This conductor joins the ground pins of six appliance plugs in a power strip. We need 500,000 a year, one per strip.

Heights are from the surface it rests on; lengths from the first ground hole.
- Six holes, 28.5 mm apart, in a deck whose top is 22.7 mm up.
- Round pins, 4.8 mm across and up to 21.5 long, at least 3.2 longer than the plug's blades.
- Ground must connect before the blades do; they first touch their contacts with their tips about 8 mm under the deck.
- A 14 AWG core and an 18 AWG wire are soldered on 35.4 mm before the first hole.
- Room between the holes is 6.9 mm wide and only 2.5 high, because walls cross above. At each hole it is 8.5 long, 7.4 wide and 16.2 high.
- It carries current only in a fault or a surge. The pin should slide in easily, since the blades hold the plug.

The bar is a shallow U of 0.5 mm phosphor bronze, stamped in a progressive die and closed over a mandrel. Its walls are 2.3 mm high between the holes, to pass under the 2.5 mm limit, and rise into a pair of fingers 7.6 mm wide at each pin.

The fingers close to 3.9 mm, so a 4.8 mm pin spreads each by about 0.46. With a rigid foot a finger would give about 7 N; with walls this low the foot yields, and I estimate 4.5 N, still to be tested; that makes contact without adding much to the plug's pull. They flare to 5.5 mm at the top to catch the pin. With a pin in, the flared tips take up nearly all the 7.4 mm of room, so that fit is to be tested too.

The grip lies 13.65 mm above the rest, 9.0 under the deck. When the blades first touch at 8, a pin 3.2 mm longer has reached 11.2, so ground is already made.

The floor of the U is 0.5 thick, which leaves 0.7 mm under the longest pin. At the terminal both legs rise to 7.5 mm with a 2.6 mm eye each, one for each wire.

CAD program (FreeCAD, mm):

```python
"""Ground bar. x = 0 lies 11.9 mm before the first ground hole, z = 0 on the surface it rests on.

FIRST, eye and DECK are measured from the strip's cord end and underside.
"""

import math

import FreeCAD as App
import Part
from FreeCAD import Vector

PIN_OFFSET = 11.9
LENGTH = 258.5
WIDTH = 50
DECK = 25
OUTLETS, PITCH, FIRST = 6, 28.5, 94.5
OUTLET_X = [FIRST + i * PITCH for i in range(OUTLETS)]
BAR_CORNER = 0.7
EYE_D, EYE_Z, FLAG_L, FLAG_H = 2.6, 4.8, 5.6, 7.5  # the terminal: core and tap are hooked through an eye each, then soldered
GROUND_BAR = dict(t=0.5, z=2.3, web=3.7, leg=12, lean=4.3, flare=30, lip=1.2, wall=2.3, finger=7.6, offset=PIN_OFFSET, eye=71)  # throat 3.9, 4.5 N


def bent_strip(start, heading, steps, thickness, radius):
    """Section of a strip that runs through steps of (straight length, bend angle)."""
    sides, starts, ends = [], [], []
    for side in (-thickness / 2, thickness / 2):

        def beside(x, z, way):
            return Vector(0, x - side * math.sin(way), z + side * math.cos(way))

        edges = []
        (x, z), way = start, math.radians(heading)
        at = beside(x, z, way)
        starts.append(at)
        for length, angle in steps:
            x, z = x + length * math.cos(way), z + length * math.sin(way)
            leg_end = beside(x, z, way)
            edges.append(Part.LineSegment(at, leg_end).toShape())
            at = leg_end
            if angle:
                r = math.copysign(radius + thickness / 2, angle)
                cx, cz = x - r * math.sin(way), z + r * math.cos(way)
                middle, way = way + math.radians(angle) / 2, way + math.radians(angle)
                bend_middle = beside(cx + r * math.sin(middle), cz - r * math.cos(middle), middle)
                x, z = cx + r * math.sin(way), cz - r * math.cos(way)
                bend_end = beside(x, z, way)
                edges.append(Part.Arc(at, bend_middle, bend_end).toShape())
                at = bend_end
        ends.append(at)
        sides.append(edges)
    there, back = sides
    start_edge, end_edge = Part.LineSegment(*starts).toShape(), Part.LineSegment(*ends).toShape()
    return Part.Wire([*there, end_edge, *back[::-1], start_edge])


def bar_steps(bar):
    """From the middle of the web: leg leaning in, then the flared lead-in."""
    return [(bar["web"] / 2, 90 + bar["lean"]), (bar["leg"], -bar["lean"] - bar["flare"]), (bar["lip"], 0)]


def bar_edge(bar, top, flag, wall):
    """Corners along a bar's free edge, from the terminal to the last finger."""
    left, right = (bar["eye"] - FIRST + side * FLAG_L / 2 for side in (-1, 1))
    corners = [(left, flag), (right, flag), (right, wall)]
    for outlet in OUTLET_X:
        left, right = (outlet - FIRST + bar["offset"] + side * bar["finger"] / 2 for side in (-1, 1))
        corners += [(left, wall), (left, top), (right, top), (right, wall)]
    return corners[:-1]


bar = GROUND_BAR

edge = bar_edge(bar, DECK, FLAG_H, bar["wall"])
section = bent_strip((0, bar["t"] / 2), 0, bar_steps(bar), bar["t"], 2 * bar["t"])
half = Part.Face(section).translated(Vector(-LENGTH, 0, 0)).extrude(Vector(2 * LENGTH, 0, 0))
strip = half.fuse(half.mirror(Vector(0, 0, 0), Vector(0, 1, 0))).removeSplitter()

outline = [(edge[-1][0], -1), *edge[::-1], (edge[0][0], -1)]
profile = Part.makePolygon([Vector(x, -WIDTH, z) for x, z in outline + outline[:1]])
side = Part.Face(profile).extrude(Vector(0, 2 * WIDTH, 0))
corners = [
    e for e in side.Edges
    if abs(e.CenterOfMass.y) < 1 and 0 < e.CenterOfMass.z < DECK / 2
]
side = side.makeFillet(BAR_CORNER, corners)
eye = Part.makeCylinder(EYE_D / 2, 2 * WIDTH, Vector(bar["eye"] - FIRST, -WIDTH, EYE_Z), Vector(0, 1, 0))
side = side.cut(eye)

result = strip.common(side).removeSplitter()
Part.show(result)
```
